- Holds and loads the spring of a needle packing in a paint spray gun. Its rear end also stops the trigger if that is pushed forward.
- Datum: rear face of the gun's head, on the needle's axis.
- Housing: female thread M6 x 0.75, from 0.3 to 8.5 mm inside the face.
- Spring: 4.7 mm outside, 3.3 mm inside, 14 N; its rear end must rest 6 mm inside the face.
- Needle: 3 mm, slides through with a 4 mm stroke and must not touch.
- Trigger stop: 7.2 mm behind the face.
- Set with a small spanner from the side, and able to go further in later.
- Open air, splashes of paint and thinner.
- 50,000 a year.

A small screw with a hexagon and a through hole is bar work: free-cutting brass, turned from 8 mm hexagon and nickel plated.

The shank reaches 6 mm into the head, where its end carries the spring. About 5 mm of M6 x 0.75 thread is engaged, ample for 14 N. The 3.2 mm bore clears the needle by 0.1 mm a side, yet leaves an end face wide enough for the spring's 3.3 to 4.7 mm ring. A 2 mm relief under the head lets the threading tool run out; the wall there is still 0.8 mm.

The hexagon starts 3.5 mm behind the head and does not seat on it. The screw can therefore be turned further in to load the spring more. The hexagon is 3.7 mm high, which puts its rear face at 7.2 mm, where the trigger is to stop.

Nothing but the spring's load and thread friction holds the setting, so it needs a look at each service.

CAD program (CadQuery, mm):

```python
"""Packing screw. z runs back along the needle's axis; the rear face of the gun's head is at z = 17."""

import math
import cadquery as cq

M6_D, M6_PITCH = 6, 0.75
RELIEF = 2
PLAY = 0.1
SMALL_HEX = 8
HOUSING_X = -15.5
NEEDLE_D = 3

PACKING_BACK = 4
SCREW_X = 5
PACKING_SPRING_FITTED = 7
SCREW_TIP = PACKING_BACK + PACKING_SPRING_FITTED
SHOULDER = SCREW_X - HOUSING_X
HEAD_END = SHOULDER + 3.7

bore = NEEDLE_D + 2 * PLAY
neck = M6_D - 1.5 * M6_PITCH
thread_edge = 0.7 * M6_PITCH
hex_edge = 0.05 * SMALL_HEX

# Profile of (diameter, z), in rising z
profile = [
    (bore, SCREW_TIP),
    # a male thread with its relief and chamfer
    (M6_D - 2 * thread_edge, SCREW_TIP),
    (M6_D, SCREW_TIP + thread_edge),
    (M6_D, SHOULDER - RELIEF),
    (neck, SHOULDER - RELIEF),
    (neck, SHOULDER),
    # the chamfered corners of a hexagon
    (SMALL_HEX - 0.2, SHOULDER),
    (1.16 * SMALL_HEX, SHOULDER + hex_edge),
    (1.16 * SMALL_HEX, HEAD_END - hex_edge),
    (SMALL_HEX - 0.2, HEAD_END),
    (bore, HEAD_END),
]

hexagon = (
    cq.Workplane("XY")
    .polygon(6, SMALL_HEX / math.cos(math.radians(30)))
    .extrude(50)
)

result = (
    cq.Workplane("XZ")
    .polyline([(d / 2, z) for d, z in profile])
    .close()
    .revolve(360, (0, 0, 0), (0, 1, 0))
    .intersect(hexagon)
)
```
